- Holds the bearing beside a robot's drive wheel, outside the gearhead.
- Datum: the gearhead's flange face on the axle, z outward.
- Gearhead: 60 mm square, with a pilot 42 mm across and 3 mm high, and four M5 threads on a 70 mm circle, at 45 degrees to its sides.
- A 6 mm steel bracket lies on the flange. Its bore is 48.2 mm, and its thickness varies as sheet does.
- Bearing: sealed 6004, 20 × 42 × 12 mm. The hub holds its inner ring from z = 3.5 to 15.5; the gearhead's bearings locate the shaft endwise.
- The hub has a 25 mm shoulder, then a 54 mm flange from z = 24.7. The tyre starts at z = 26.
- With 400 N on the wheel, the bearing passes on about 1.3 kN.
- 300 needed yearly.

Two things must hold whatever the bracket's sheet measures: the bearing stays concentric with the gearhead, and it isn't squeezed endwise. So one 42 H7 bore takes both the gearhead's pilot and the bearing. It ends at z = 16, which leaves the outer ring 0.5 mm of float each way, between the pilot and a 2 mm lip.

The part is milled from 6061-T6, with bore, spigot and outline cut in one set-up so that they agree. The 48 mm spigot passes through the bracket and stops 0.5 mm short of the gearhead, so the screws always clamp the sheet.

The body is 60 mm square like the gearhead, and 12 mm thick, ending at z = 18. Four 5.5 mm holes let M5 screws hold housing, bracket and gearhead together. The lip's 37 mm opening clears the hub's shoulder by 6 mm. Pressure in the seat is low: 1,300 / (42 × 12) = 2.6 MPa.

The model, in FreeCAD:

```python
"""Bearing housing. Origin in the gearhead's flange, z outward. Seat 42 H7 for a 6004 bearing."""

import math
import FreeCAD as App
import Part
from FreeCAD import Vector

UP = Vector(0, 0, 1)
CLEAR = {3: 3.4, 4: 4.5, 5: 5.5, 6: 6.6, 8: 9}  # clearance hole of each metric screw


def polar(radius, angle):
    return radius * math.cos(math.radians(angle)), radius * math.sin(math.radians(angle))


GEARHEAD = 60
GEARHEAD_HOLES = [polar(70 / 2, 45 + 90 * k) for k in range(4)]  # 60 mm gearhead flange, four M5 on a 70 circle
BEARING, PILOT_L = (20, 42, 12), 3  # 6004-2RS; its seat also takes the gearhead's pilot
HOUSING_T, HOUSING_SPIGOT, HOUSING_LIP, HOUSING_GAP = 12, 48, 37, 0.5
BEARING_FLOAT = 0.5  # the gearhead's bearings locate the shaft; the outer ring floats so far each way, whatever the motor bracket's sheet measures
BEARING_SEAT = PILOT_L + BEARING[2] + 2 * BEARING_FLOAT
MOUNT_T = 6


def rod(at, way, d, length):
    return Part.makeCylinder(d / 2, length, Vector(*at), way)


housing = Part.makeBox(GEARHEAD, GEARHEAD, HOUSING_T, Vector(-GEARHEAD / 2, -GEARHEAD / 2, MOUNT_T))
corners = [e for e in housing.Edges if e.BoundBox.ZLength > HOUSING_T / 2]
housing = housing.makeFillet(5, corners)
housing = housing.cut([rod((x, y, MOUNT_T - 1), UP, CLEAR[5], HOUSING_T + 2) for x, y in GEARHEAD_HOLES])
housing = housing.fuse(rod((0, 0, HOUSING_GAP), UP, HOUSING_SPIGOT, MOUNT_T)).removeSplitter()
housing = housing.cut([rod((0, 0, 0), UP, BEARING[1], BEARING_SEAT), rod((0, 0, 0), UP, HOUSING_LIP, 2 * HOUSING_T)])
housing = housing.removeSplitter()
spigot_rims = [e for e in housing.Edges if abs(e.CenterOfMass.z - HOUSING_GAP) < 1e-3]
housing = housing.makeChamfer(0.4, spigot_rims)

result = housing
Part.show(result)
```
